To drop used tips from an electronic pipette, the thumb moves a button 6 mm down the handle, and this part carries that push to a ring-shaped collar in the head, which may stand at any angle. Heights run from the collar's top face, a ring of 7.3 mm bore and 9.9 mm outside around a moving 6 mm tube; the button's seat is at 88.8 mm, where a slot in the fascia from 81.3 to 88.8 mm must stop the travel both ways, and the thumb presses up to 25 mm in front of the axis with 60 N at worst. The button's socket ends 22.3 mm in front of the axis, and a 1.7 mm bead in it sits at 18.8 mm. On the way it passes a motor of 7.5 mm radius, then the gap between a circuit board and a display, 7.3 to 9.8 mm in front of the axis, with the display's pins 4.8 mm to one side; it stays dry apart from traces of ethanol, and 6,000 are needed a year.

A single strip can run from button to collar through the 2.5 mm gap under the display. It is 1.5 mm thick, which leaves 0.6 mm to the board and 0.4 mm to the display, and 7 mm wide, which clears the display's pins by 1.3 mm.

The thumb's lever decides the material. It acts about 16 mm from the strip's middle, and the section modulus is 7 × 1.5² / 6 = 2.6 mm³, so 60 N gives 60 × 16 / 2.6 = 370 MPa. That is more than soft stainless strip stands, so the part is stamped from 420 steel, bent while soft, and then hardened. The inner bend radius is 2.25 mm, 1.5 thicknesses, so that the bends don't crack.

The toe presses on the collar's ring and ends 3.8 mm from the axis, short of the collar's bore and 0.8 mm clear of the tube. The tab at the other end fills the button's socket, and a 2 mm hole in it takes a bead that keeps the button on. The same tab meets both ends of the fascia's slot.

The model, in CadQuery:

```python
"""Push bar. A hardened strip with a toe on the collar and a tab in the button.
Y runs up the pipette's axis, with the collar's top face at 94.5, and Z points to the front."""

import cadquery as cq

COLLAR_TOP_Y = 94.5
PUSH_T, PUSH_R, PUSH_W, PUSH_Z, PUSH_TOE_Z, PUSH_TAB_Y, PUSH_TAB_Z = 1.5, 2.25, 7, 7.9, 3.8, 183.3, 22.3  # the toe ends short of the collar's bore, clear of the moving tube
TAB_HOLE_D = 2
TAB_HOLE_Z = 18.8

front, tab, outer = PUSH_Z + PUSH_T, PUSH_TAB_Y - PUSH_T, PUSH_R + PUSH_T
part = (
    cq.Workplane("YZ")
    .polyline([
        (COLLAR_TOP_Y, PUSH_TOE_Z), (COLLAR_TOP_Y + PUSH_T, PUSH_TOE_Z), (COLLAR_TOP_Y + PUSH_T, PUSH_Z), (PUSH_TAB_Y, PUSH_Z),
        (PUSH_TAB_Y, PUSH_TAB_Z), (tab, PUSH_TAB_Z), (tab, front), (COLLAR_TOP_Y, front),
    ])
    .close()
    .extrude(PUSH_W / 2, both=True)
)
for y, z, radius in ((COLLAR_TOP_Y + PUSH_T, PUSH_Z, PUSH_R), (tab, front, PUSH_R), (COLLAR_TOP_Y, front, outer), (PUSH_TAB_Y, PUSH_Z, outer)):
    part = part.edges("|X").edges(cq.selectors.NearestToPointSelector((0, y, z))).fillet(radius)

tab_hole = cq.Workplane("XZ", origin=(0, PUSH_TAB_Y, TAB_HOLE_Z)).circle(TAB_HOLE_D / 2).extrude(PUSH_T)

result = part.cut(tab_hole)
```
